- Guides a mower's cutter up and down by 20 mm each way, and hangs it on a height cam.
- Datum: the cutter's axis and the blade shield's top face (z 0), at middle height.
- Shield: fixed from below by four 2.9 mm screws at radius 37, at 45°, 135°, 225°, 315°. The motor's round seat rises from it inside the part, radius 29.2 at z 0 and 28.4 at z 6.
- Well in the chassis: mouth at z 30, radius 34.1, narrowing by 0.55° a side to its roof at z 138. A keyway at the rear is 16.4 wide and reaches radius 40 at the mouth, with the same taper. The chassis floor lies at z 30 round the well.
- Motor inside: 42 mm across, z 6 to 54. Its 4 mm lead leaves rearward at z 48. Behind the keyway a slot in the chassis, 8 mm wide, open below and with its roof at z 103, takes the lead on into a bay.
- Cam: a drum on the axis, radii 18.6 to 22.4. Its helical upper rim, lead 50, is at z 107.2 in front.
- The cutter weighs 10 N; allow 100 N when it drops back.
- Wet clippings must not jam it.
- 100,000 a year.

Clippings will get into the well, so the part must not fill it. It is an open tube with 2.5 mm walls and eleven guide ribs, each 1.2 mm wide at the top, 3.4 at the foot and about 2 mm proud. Only the ribs and the key meet the well; clippings fall out between them.

Glass-filled polypropylene is stiff, slides wet and does not swell. It is injection moulded with the well's own taper of 0.55°, so the play is even along each rib: 0.2 mm a side at the top of the travel and 0.6 at the bottom.

The tube is 116 mm tall. Raised fully, it stops 2 mm below the roof; lowered fully, 66 mm remain guided. The screw bosses are 9 mm high because the floor comes within 10 mm. The rear key stops rotation and is hollow, which lets the lead out.

A finger 4 mm wide, rounded below, hangs on the cam. It touches the cam's inner edge, 9.4 mm from the wall. At 100 N it sees 100 x 9.4 / (4 x 6.6² / 6) = 32 MPa there, its rounded 2 mm left out. The rim climbs at 23° under it, so it also pushes the finger sideways with up to 42 N: 42 x 9.4 / (6.6 x 4² / 6) = 22 MPa more, about 55 in all. Glass-filled polypropylene breaks at about 80 MPa at 23 °C, but at about 50 at 60 °C, which sun and motor can bring, and at less when the cutter drops back often. So the finger as drawn is too weak for the 100 N.

A rib 4 mm wide must be added under the finger, from the wall in to radius 24, which clears the cam, and 12 mm down. The free end is then 5 mm long and sees 100 x 5 / (4 x 6.6² / 6) + 42 x 5 / (6.6 x 4² / 6) = 29 MPa; at the wall, now 18.6 mm deep, 12 MPa remain.

The part in CadQuery (millimetres):

```python
"""Motor cup. The origin lies on the cutter's axis; z 56 here is the brief's z 0, the shield's top face. The rear is at +y."""

import math
import cadquery as cq

WALL = 3
THIN = 2.5
DRAFT = 1
LEAN = math.tan(math.radians(DRAFT))
SMALL = 2.9  # thread-forming screws
PILOT = {SMALL: 2.3}
BOSS = {SMALL: 6}
DIAL_TURN = 288


def polar(r, angle, x=0, y=0):
    return x + r * math.cos(math.radians(angle)), y + r * math.sin(math.radians(angle))


def plate(w, l, r, z, at=(0, 0)):
    """A level rectangle with round corners."""
    sketch = cq.Sketch().rect(w, l)
    if r:
        sketch = sketch.vertices().fillet(r).reset()
    return sketch.moved(cq.Location(cq.Vector(*at, z)))


def block(w, l, r, root, tip, at=(0, 0), lean=LEAN):
    """A drafted block, w by l at its tip."""
    grow = lean * abs(tip - root)
    return (
        cq.Workplane("XY")
        .placeSketch(plate(w + 2 * grow, l + 2 * grow, r and r + grow, root, at), plate(w, l, r, tip, at))
        .loft(ruled=True)
    )


def post(at, root, tip, d, lean=LEAN):
    """A drafted boss or cored hole, d across at its tip."""
    height = tip - root
    return cq.Workplane(obj=cq.Solid.makeCone(d / 2 + lean * height, d / 2, height, cq.Vector(*at, root)))


WELL_R = 34.1
KEYWAY_W = 16.4
SLIDE_LEAN = 0.55 * LEAN
CUT_TRAVEL = 40
SHIELD_Z = 53
CUTTER_Z = 62
CUTTER_L = 48
CUP_SCREWS = [polar(37, 45 + 90 * k) for k in range(4)]
CUP_R, CUP_TOP, FINGER_R, CUP_GUIDES = 32, 172, 2, range(120, 421, 30)
CAM_R = (19, 22)
CAM_MIDDLE = 163.2
CAM_LEAD = CUT_TRAVEL * 360 / DIAL_TURN

low = SHIELD_Z + WALL
top_r = CUP_R - SLIDE_LEAN * (CUP_TOP - low)
finger_z = CAM_MIDDLE + FINGER_R * math.hypot(1, CAM_LEAD / (2 * math.pi * CAM_R[0]))

cup = post((0, 0), low, CUP_TOP, 2 * top_r, SLIDE_LEAN).union(
    block(KEYWAY_W - 0.2 - 2 * SLIDE_LEAN * (CUP_TOP - low), 16, 1, low, CUP_TOP, (0, 30), SLIDE_LEAN)
)

# screw bosses, each on a drafted rib
boss = post((37, 0), low, low + 9, BOSS[SMALL]).union(block(7, 2.4, 0, low, low + 7, (33.5, 0), 0.6 * LEAN))
for k in range(4):
    cup = cup.union(boss.rotate((0, 0, 0), (0, 0, 1), 45 + 90 * k))

# only these narrow ribs and the key touch the well; clippings fall through between them
guide = block(3, 1.2, 0, low, CUP_TOP, (top_r + WELL_R - CUP_R - 1.6, 0), SLIDE_LEAN)
for angle in CUP_GUIDES:
    cup = cup.union(guide.rotate((0, 0, 0), (0, 0, 1), angle))

pilots = (
    cq.Workplane("XY", origin=(0, 0, low))
    .pushPoints(CUP_SCREWS)
    .circle(PILOT[SMALL] / 2)
    .extrude(7.5)
)
cup = (
    cup.cut(post((0, 0), low - 1, CUP_TOP + 1, 2 * (top_r - THIN), SLIDE_LEAN))
    .cut(block(9, 16, 0, low - 1, CUP_TOP - WALL, (0, 27.5), SLIDE_LEAN))
    .cut(block(8, 20, 0, low - 1, CUTTER_Z + CUTTER_L + 25, (0, 36), SLIDE_LEAN))
    .cut(pilots)
)

# finger that hangs on the cam
finger = (
    cq.Workplane("XZ")
    .workplane(offset=CAM_R[0] - 2)
    .moveTo(-FINGER_R, finger_z)
    .threePointArc((0, finger_z - FINGER_R), (FINGER_R, finger_z))
    .lineTo(FINGER_R + 0.2, CUP_TOP)
    .lineTo(-FINGER_R - 0.2, CUP_TOP)
    .close()
    .extrude(top_r - CAM_R[0] + 1)
)

result = cup.union(finger)
```
